On the shaft of a small servo actuator, a wave washer pushes a ball bearing's inner ring home with about 25 N. It needs a flat seat at each end, the same piece both times.

The shaft is 14.98 mm. The bearing's inner ring is 17.04 mm outside; beyond it, from 17.28 mm, lies a thin shield that must not be touched, sunk 0.2 mm below the ring's face. The washer measures 15.3 by 18.6 mm and gives its force at 1.0 mm high. At its other end sits a circlip with a 3.3 mm gap, into which a wave could drop. From circlip to ring there is 1.6 mm in all.

The shield stands still; everything else here turns together at up to 3,200 rpm, indoors. Make 2,000 a year.

The washer is wider than the inner ring, so on its own it would overhang the shield. A flat ring of 17 mm outside stays on the inner ring and lifts the washer 0.3 mm clear of the ring's face. At the other end the same ring bridges the circlip's gap and gives the waves an unbroken seat.

Two pieces of 0.3 mm take up what the washer leaves of the 1.6 mm, so it works at the height where it gives 25 N. The bore of 15.2 mm slides over the shaft with 0.11 mm a side.

Stainless strip, 304, comes at that thickness and needs no coating. The rings are laser-cut and then tumbled, because a burr would add to the thickness and change the force.

The part in build123d (millimetres):

```python
"""Shim."""

from build123d import *

SHIM_D, SHIM_BORE, SHIM_T = 17, 15.2, 0.3  # one keeps the washer off the shield, the other bridges the circlip's gap

with BuildPart() as shim:
    with BuildSketch():
        Circle(SHIM_D / 2)
        Circle(SHIM_BORE / 2, mode=Mode.SUBTRACT)
    extrude(amount=SHIM_T)

result = shim.part
```
